Two hands turn this part to pull steel band tight: it is the nut on a 1/2-10 Acme screw, and pushes forward with 10.7 kN on a thrust bearing whose race is 25 mm across with a 13 mm bore. Taking that bearing face as datum, the screw passes right through and reaches up to 127 mm behind it, and two free-spinning grips point rearward, each on a 9.9 mm journal with 12.2 mm between its shoulder and its clip. Turning takes up to 15.5 Nm, and neither hand should give more than 120 N. The tool is used outdoors and knocked about in trucks, and 5,000 a year are needed.

At 120 N a hand, 15.5 Nm needs a radius of at least 65 mm. I put the eyes at 88 mm, which brings the effort down to 88 N and leaves something for a stiff, dirty thread.

The hub is 27 mm long. Less its countersunk ends, it holds about nine turns of thread with some 44 mm² each, so 10.7 kN presses on them with 27 MPa. Its front face covers the 25 mm race.

C45 is strong enough, and one drop forging gives hub, two arms and two eyes without a weld. It parts through the arms, which lie in one plane, and hub and eyes have 7° of draft both ways. The arms taper from 13.5 x 12.5 mm to 10.5 x 9.5 mm. The hub is faced, bored and threaded in the lathe, so that face and thread run true to each other. The eyes are milled to 12 mm and bored 10 mm, which leaves the grips free to spin. Yellow zinc keeps off the rain.

The part in CadQuery (millimetres):

```python
"""Crank. X runs rearward along the screw's axis from the middle of the arms; the bearing face is at X = -15."""

import cadquery as cq
from math import ceil, radians, tan

ACME_TIP = 0.85
LEAD = 2.54
FLANKS = 29
NUT_BORE, NUT_ROOT, NUT_MOUTH = 10.25, 13.3, 14
DRAFT, STOCK, EDGE_R = 7, 1.5, 2
BARREL_R = 12
BOSS_X1 = 170
SEAT_X = 27.5
THREAD_X = 34
BEARING_L = 14
HUB_FRONT, HUB_REAR, HUB_D, HUB_R = -15, 12, 30.5, 4.5
THROW, EYE_D, EYE_L, EYE_BORE, CRANK_POSE = 88, 21, 12, 10, 30
ARM_ROOT, ARM_TIP, ARM_LAND = (13.5, 12.5), (10.5, 9.5), 3  # width and thickness; the flat along each side
CRANK_X = BOSS_X1 + BEARING_L - HUB_FRONT
SCREW_X = BARREL_R + SEAT_X
NUT_X = (SCREW_X + THREAD_X + LEAD * (0.5 + CRANK_POSE / 360) - CRANK_X) % LEAD + LEAD * (HUB_FRONT // LEAD - 1)


def nearest(*point):
    return cq.selectors.NearestToPointSelector(point)


def joint(y):
    """The short edges where an arm runs into a boss whose rim is at y."""
    return cq.selectors.BoxSelector((-9, y - 4, -9), (9, y + 4, 9), boundingbox=True)


def acme_groove(root_d, crest_d, x0, x1):
    """The turns of an Acme groove along X, from x0 until past x1."""
    root, over = root_d / 2, crest_d / 2 + (0.2 if crest_d > root_d else -0.2)
    wide = ACME_TIP + 2 * abs(over - root) * tan(radians(FLANKS / 2))
    turn = (
        cq.Workplane("XZ")
        .polyline([(root, -ACME_TIP / 2), (over, -wide / 2), (over, wide / 2), (root, ACME_TIP / 2)])
        .close()
        .sweep(cq.Wire.makeHelix(LEAD, LEAD, root), isFrenet=True, clean=False)
        .val()
    )
    return [
        turn.moved(cq.Location(cq.Plane.named("YZ", origin=(x0 + k * LEAD, 0, 0))))
        for k in range(ceil((x1 - x0) / LEAD) + 1)
    ]


def forged_boss(diameter, front, rear, rear_r):
    """A hub or eye along X, drafted both ways from the parting."""
    lean = tan(radians(DRAFT))
    half = (
        cq.Sketch()
        .polygon([
            (front, 0),
            (rear, 0),
            (rear, diameter / 2 - rear * lean),
            (0, diameter / 2),
            (front, diameter / 2 + front * lean),
            (front, 0),
        ])
        .vertices(nearest(front, diameter, 0))
        .fillet(EDGE_R + 0.5)
        .reset()
        .vertices(nearest(2 * rear, diameter / 2, 0))
        .fillet(rear_r)
        .reset()
    )
    return cq.Workplane("XZ").placeSketch(half).revolve(360, (0, 0, 0), (1, 0, 0))


def arm_section(width, thick):
    land = width / 2 - ARM_LAND / 2 * tan(radians(DRAFT))
    return (
        cq.Sketch()
        .polygon([
            (thick / 2, -width / 6),
            (thick / 2, width / 6),
            (ARM_LAND / 2, land),
            (0, width / 2),
            (-ARM_LAND / 2, land),
            (-thick / 2, width / 6),
            (-thick / 2, -width / 6),
            (-ARM_LAND / 2, -land),
            (0, -width / 2),
            (ARM_LAND / 2, -land),
            (thick / 2, -width / 6),
        ])
        .vertices(">X or <X")
        .fillet(3)
        .reset()
    )


def crank_forging():
    """Parted through the arms, with stock on the faces that bear."""
    eye = forged_boss(EYE_D, -EYE_L / 2 - 1, EYE_L / 2 + 1, EDGE_R + 0.5)
    arm = (
        cq.Workplane("XZ")
        .placeSketch(
            arm_section(*ARM_ROOT),
            arm_section(*ARM_TIP).moved(cq.Location(cq.Vector(0, 0, -THROW))),
        )
        .loft(ruled=True)
        .union(eye.translate((0, THROW, 0)))
        .edges(joint(THROW - EYE_D / 2))
        .fillet(EDGE_R)
    )
    return (
        arm.union(arm.rotate((0, 0, 0), (1, 0, 0), 180))
        .union(forged_boss(HUB_D, HUB_FRONT - STOCK, HUB_REAR, HUB_R))
        .edges(joint(HUB_D / 2) + joint(-HUB_D / 2))
        .fillet(EDGE_R)
    )


front_stock = cq.Workplane("YZ", origin=(HUB_FRONT, 0, 0)).rect(2 * HUB_D, 2 * HUB_D).extrude(-2 * STOCK)
eye_stock = (
    cq.Workplane("XY")
    .pushPoints([(x, y) for x in (-EYE_L, EYE_L) for y in (-THROW, THROW)])
    .box(EYE_L, 2 * EYE_D, 2 * EYE_D)
)
eye_bores = (
    cq.Workplane("YZ")
    .pushPoints([(-THROW, 0), (THROW, 0)])
    .circle(EYE_BORE / 2)
    .extrude(EYE_L, both=True)
)

crank = (
    crank_forging()
    .cut(front_stock)
    .cut(eye_stock)
    .cut(eye_bores)
    .faces(">X")
    .workplane(origin=(0, 0, 0))
    .cskHole(NUT_BORE, NUT_MOUTH, 90)
    .faces("<X")
    .workplane(origin=(0, 0, 0))
    .cskHole(NUT_BORE, NUT_MOUTH, 90)
)
for turn in acme_groove(NUT_ROOT, NUT_BORE, NUT_X, HUB_REAR):
    crank = crank.cut(cq.Workplane(obj=turn), clean=False)

result = crank
```
